This cover closes the front and sides of the lower bracket of a prosthetic knee, keeps dirt and cloth out of the links, and must come off by hand for service. The bracket is 47.8 mm wide. Measured from its pivot axis, its front is 10 mm ahead at the pivot and 6.7 mm ahead lower down, and 20 mm behind and 30.5 mm below there is a 14 mm hole in each side, with a 15 mm groove from 2 to 3.9 mm deep. On each side the cover must leave room for a small cap with ends of 9 mm radius (4.5 mm behind, 20.5 mm below) and 4.6 mm radius (8.7 mm behind, 11.8 mm below). A link with ears of 9.6 mm radius, 50 mm apart inside, turns about the pivot. Inside the bracket another link swings to about 13 mm ahead of it. Sweat, rain, -20 to 50 °C; 1,500 a year.

The cover has to stretch over the bracket and snap in without screws, so I mould it in TPU with a 2 mm wall. It slides on from the front. A hollow boss on each wing enters the side hole, and a 14.8 mm bead on it passes the 14 mm mouth and opens into the groove. The boss is bored to 11.4 mm, which leaves 1.2 mm of wall that can give as the bead goes in. The same give lets the beaded bosses strip off the mould's core, while two slides form the wings.

The sides flare rearward by 0.6 degrees for draft. In front, a raised nose stands between two shoulders. The bracket is open behind it, so the 2 mm wall runs unbroken across the nose: an oval opening of 13 x 26 mm there would let dirt and cloth through to the links, and nothing has to pass through it. Beside the turning ears the edge stays at least 10.1 mm from the pivot, 0.5 mm clear of their radius. The outline keeps 0.3 mm from the side caps.

The model, in CadQuery:

```python
"""Bracket cover. x is forward, y the wearer's left and z up; the bracket's pivot axis lies at x = 19, z = -110.5, not at the origin."""

import math
import cadquery as cq

THRUST = 1
END_PLAY = 0.1
GAP = THRUST + END_PLAY
FRONT_IN = 25
BRACKET_OUT = FRONT_IN - GAP
COVER_WALL = 2
SIDE_HOLE = (-1, -141)
STOP_COVER = (14.5, -131)
STOP_SCREW = (10.3, -122.3)
STOP_COVER_R = 9
STOP_COVER_TIP_R = 4.6
BELLY = ((-155, 22.4, 0.5, 0), (-147, 27, 0.7, 0), (-139, 30.9, 2.4, 0), (-130, 33.8, 4.4, 0), (-121, 35.4, 4.5, 0))  # bracket cover: z, front x, how far the nose stands out of the shoulders, how far the sides are drawn in
HOOD = (BELLY[-1], (-115, 35.8, 4.1, 1.3), (-109, 35.7, 3.9, 1.9), (-103, 33.9, 3.6, 2.8), (-98.5, 30.5, 3.3, 3.8), (-95, 25.5, 3, 4.8))
NOSE, COVE, SHOULDER_R = (17.5, 6), (21, 2.4), 3.2  # half width and radius of the nose, and of the cove that blends it into the shoulders
COVER_APEX, COVER_CHIN, COVER_EDGE = (26.3, -139), -145, 29.3  # the notch between wing and nose, the nose's lower edge, and the edge that clears the turning ears
WING = ((3.5, -122.3, 1), (-4, -126, 12), (-18.5, -128.8, 4.5), (-18.5, -143.8, 1), (0, -154, 33), (23, -142.9, 8))  # its free edge, from the side cap round to the notch
CLIP_D, CLIP_BORE, CLIP_MOUTH, CLIP_H, BEAD_D, BEAD = 13.8, 11.4, 0.8, 3.6, 14.8, (2.2, 2.6)  # a bead on each boss snaps into its groove: diameter, from, to


def polar(origin, length, angle):
    return origin[0] + length * math.cos(math.radians(angle)), origin[1] + length * math.sin(math.radians(angle))


def heading(start, end):
    return math.degrees(math.atan2(end[1] - start[1], end[0] - start[0]))


def contour(nodes, workplane):
    """A closed wire of tangent lines and arcs, run anticlockwise. A node is a corner (x, y, radius) or a boss ((x, y), radius)."""
    discs = [n if len(n) == 2 else (n[:2], 0) for n in nodes]
    spans = []
    for (p, r), (q, s) in zip(discs, discs[1:] + discs[:1]):
        angle = math.radians(heading(p, q)) + math.asin((r - s) / math.dist(p, q))
        way = cq.Vector(math.cos(angle), math.sin(angle))
        out = cq.Vector(way.y, -way.x)
        spans.append([cq.Vector(*p) + out * r, cq.Vector(*q) + out * s, way])
    for node, before, after in zip(nodes, spans[-1:] + spans, spans):
        if len(node) == 3:
            back = node[2] * math.tan(before[2].getAngle(after[2]) / 2)
            before[1], after[0] = before[1] - before[2] * back, after[0] + after[2] * back
    path = workplane.moveTo(spans[0][0].x, spans[0][0].y)
    for (start, end, way), after in zip(spans, spans[1:] + spans[:1]):
        assert (end - start).dot(way) > 0, f"the radii overlap near {start}"
        path = path.lineTo(end.x, end.y)
        if (after[0] - end).Length > 1e-6:
            path = path.tangentArcPoint(after[0], relative=False)
    return path.close()


def side(nodes, y=0):
    return contour(nodes, cq.Workplane("XZ", origin=(0, y, 0)))


def plan(nodes, z):
    return contour(nodes, cq.Workplane("XY", origin=(0, 0, z)))


def lathe(y, *points):
    """A section, (radius, distance outward from y), turned about the side holes' axis on both sides."""
    left = (
        cq.Workplane("XY", origin=(SIDE_HOLE[0], y, SIDE_HOLE[1]))
        .polyline(points)
        .close()
        .revolve(360, (0, 0), (0, 1))
    )
    return left.mirror("XZ", union=True)


def belly(inset):
    """The bracket cover's skin, or the room inside it: a nose between two shoulders, and sides that flare rearward for draft."""
    rows, rings, flare = (*BELLY, *HOOD[1:]), [], math.tan(math.radians(0.6))
    for k, (z, x, proud, drawn_in) in enumerate(rows):
        below, above = rows[max(k - 1, 0)], rows[min(k + 1, len(rows) - 1)]
        x -= inset * math.hypot(1, (above[1] - below[1]) / (above[0] - below[0]))
        half = BRACKET_OUT + 0.1 + COVER_WALL - inset - drawn_in
        narrower = drawn_in + inset * math.tan(math.atan2(proud, COVE[0] - NOSE[0]) / 2)
        shoulder = x - proud - 0.2
        left = (
            (x, NOSE[0] - narrower, NOSE[1] - inset),
            (x - proud, COVE[0] - narrower, COVE[1] + inset),
            (shoulder, half - (shoulder - 25) * flare, SHOULDER_R - inset),
            (-30, half + 55 * flare, 0),
        )
        rings.append(plan((*((u, -y, r) for u, y, r in left[::-1]), *left), z).val())
    lower = cq.Solid.makeLoft(rings[:len(BELLY)])
    upper = cq.Solid.makeLoft(rings[len(BELLY) - 1:])
    return cq.Workplane(obj=lower).union(cq.Workplane(obj=upper))


def bracket_cover_clips():
    r = CLIP_D / 2
    return lathe(
        BRACKET_OUT,
        (0, 1), (r, 1), (r, 0.3 - BEAD[0]), (BEAD_D / 2, -BEAD[0]), (BEAD_D / 2, -BEAD[1]), (r - 0.2, -CLIP_H), (0, -CLIP_H),
    )


def bracket_cover_trim():
    """What the cover keeps of its skin, in side view."""
    trim = side((
        *WING, (*COVER_APEX, 0.6), (COVER_APEX[0], COVER_CHIN, 0), (40, COVER_CHIN, 0), (40, -96, 0), (24, -96, 0), (24, -101, 0),
        (COVER_EDGE, -106.8, 3), (COVER_EDGE, -117, 5), (23, -121.6, 3), (18.7, -121.6, 0), (18.7, -124, 0), (6, -124, 0),
    )).extrude(30, both=True)
    stop = side(((STOP_COVER, STOP_COVER_R + 0.3), (STOP_SCREW, STOP_COVER_TIP_R + 0.3))).extrude(31, both=True)
    return trim.cut(stop)


def wing_bevel():
    """What the bevel takes off the free edge of the right wing."""
    ends = [(*polar(start[:2], 25, heading(start, end)), 0) for start, end in ((WING[-1], COVER_APEX), (WING[1], WING[0]))]
    y = BRACKET_OUT + COVER_WALL - 0.4
    slab = (
        cq.Workplane("XZ", origin=(0, -y, 0))
        .polyline([(-25, -160), (COVER_EDGE, -160), (COVER_EDGE, -118), (-25, -118)])
        .close()
        .extrude(1.1)
    )
    kept = side((*WING[1:], *ends), -y).offset2D(0.2, "intersection").extrude(1.1, taper=45)
    return slab.cut(kept)


def clip_bores():
    """The stepped holes through the clips, with a lead-in."""
    r, depth = CLIP_BORE / 2, BRACKET_OUT / 2
    return lathe(
        BRACKET_OUT + COVER_WALL + 0.5,
        (0, 1), (r + CLIP_MOUTH, 1), (r + CLIP_MOUTH, 0), (r, -CLIP_MOUTH), (r, -depth), (0, -depth),
    )


bevel = wing_bevel()
result = (
    belly(0)
    .cut(belly(COVER_WALL).cut(bracket_cover_clips()))
    .intersect(bracket_cover_trim(), clean=True)
    .cut(bevel)
    .cut(bevel.mirror("XZ"))
    .cut(clip_bores())
)
```
